Design the piece that joins a tablet cradle to the arched lid of a benchtop instrument. It also hides the tablet's lead.

- Datum: the centre of a 16 mm cable hole, on the lid's top face. A grommet there has a 19 mm flange.
- The lid is 4 mm thick and curved to R710 about a crosswise axis. At the datum it rises 21.9 degrees towards the rear. It has four 4.5 mm holes, 48 mm to each side and 18 mm before and behind.
- The cradle's back plate, 4 mm thick, rises 39 degrees to the rear. Its own 16 mm cable hole is 59.5 mm above the datum and 2.4 mm in front. Four 4.2 mm holes surround it, 84 mm apart across and 28 mm up the slope.
- Tapping screws of 3.5 x 13 mm go through all eight holes, four in the lid and four in the back plate.
- The user lifts the lid by the cradle's front edge, 84 mm before the datum, with up to 20 N.
- Surfaces are wiped with 70% ethanol.
- 200 are needed a year.

Two faces at different slopes, one of them curved, have to be joined round a cable. That shape would take several set-ups to mill, and 200 a year doesn't pay for a mould. It is printed in PA12 powder and painted.

A hollow column, 64 x 32 mm with 3 mm walls, runs from a foot to a flange. Its 58 x 26 mm bore clears the grommet's 19 mm flange and takes the lead straight up. The bore is open at both ends and the foot is open below, so loose powder can be emptied.

The foot is 120 x 76 mm and is cut to the lid's radius. Lifting with 20 N pulls on its front pair of screws with at most 20 x (84 + 18)/36 = 57 N. Two 3 mm ribs run across the foot at the screw rows and tie the bosses in.

All eight screws enter 8 mm bosses from inside the lid and the cradle, so no head shows.

The model, in build123d:

```python
"""Stand, in the instrument's coordinates: the cable hole's centre on the lid's top face is at (0, 125, 293.7); y runs to the rear, z up."""

from math import sqrt
from build123d import *

WIDTH = 471
ARCH_R, ARCH_Y, ARCH_Z = 710, 390, -365  # the lid's top face and its axis
LID_T = 4
CRADLE = (304, 133, 14)
BACK_T = 4
SCREEN = Location((0, 32, 303), (39, 0, 0))
STAND_Y, STAND_TOP, STAND_FOOT, STAND_COLUMN, STAND_WALL = 125, 102, (120, 76, 11), (64, 32), 3
STAND_SCREWS = [(x, STAND_TOP + y) for x in (-42, 42) for y in (-14, 14)]
BED_T = 8
DECK_Z = 181
DECK_TOP = DECK_Z + BED_T
RIGHT = (1, 0, 0)
BACK = (0, 1, 0)
DOWN = (0, 0, -1)
FLIP = Rot(180, 0, 0)


def facing(at, z, x=None):
    return Plane(at, x_dir=x or (BACK if z[0] else RIGHT), z_dir=z).location


def on_lid(x, y, depth=0):
    rise = sqrt(ARCH_R**2 - (y - ARCH_Y)**2)
    return facing((x, y, ARCH_Z + rise), (0, y - ARCH_Y, rise)) * Pos(0, 0, -depth)


FOOT_SCREWS = [on_lid(x, STAND_Y + y, LID_T) * FLIP for x in (-48, 48) for y in (-18, 18)]


def rod(d, start, end):
    return Solid.make_cylinder(d / 2, end - start, Plane.XY.offset(start))


def arch(radius):
    return Solid.make_cylinder(radius, 2 * WIDTH, Plane((-WIDTH, ARCH_Y, ARCH_Z), x_dir=DOWN, z_dir=RIGHT))


def each(places, shape):
    return [place * shape for place in places]


top, foot, upright = Plane(SCREEN).offset(-CRADLE[2] - BACK_T), Plane(on_lid(0, STAND_Y, -STAND_FOOT[2])), Plane((0, STAND_Y, DECK_TOP))
seats = [top.location * Pos(*p) for p in STAND_SCREWS] + [p * Pos(0, 0, -LID_T) for p in FOOT_SCREWS]
with BuildPart() as stand:
    with BuildSketch(foot):
        RectangleRounded(*STAND_FOOT[:2], 10)
    extrude(amount=-STAND_FOOT[2] - 2)
    fillet(stand.faces().sort_by(SortBy.AREA)[-2:].sort_by(Axis.Z)[-1].edges(), 1.5)
    with BuildSketch(upright):  # hollow column and flange
        RectangleRounded(*STAND_COLUMN, 10)
    extrude(amount=250)
    split(bisect_by=top, keep=Keep.BOTTOM)
    with BuildSketch(top):
        with Locations((0, STAND_TOP)):
            RectangleRounded(98, 50, 6)
    extrude(amount=-4)
    with BuildSketch(upright):
        RectangleRounded(*(size - 2 * STAND_WALL for size in STAND_COLUMN), 10 - STAND_WALL)
    extrude(amount=250, mode=Mode.SUBTRACT)
    with BuildSketch(foot.offset(-STAND_WALL)):  # hollow foot with two ribs
        RectangleRounded(*(size - 2 * STAND_WALL for size in STAND_FOOT[:2]), 10 - STAND_WALL)
        with GridLocations(0, 36, 1, 2):
            Rectangle(STAND_FOOT[0], STAND_WALL, mode=Mode.SUBTRACT)
    extrude(amount=-STAND_FOOT[2], mode=Mode.SUBTRACT)
    add(each(seats, rod(8, -9.5, 0)))
    add(arch(ARCH_R), mode=Mode.SUBTRACT)
    with Locations(seats):
        Hole(1.4, 9.6)

result = stand.part
```
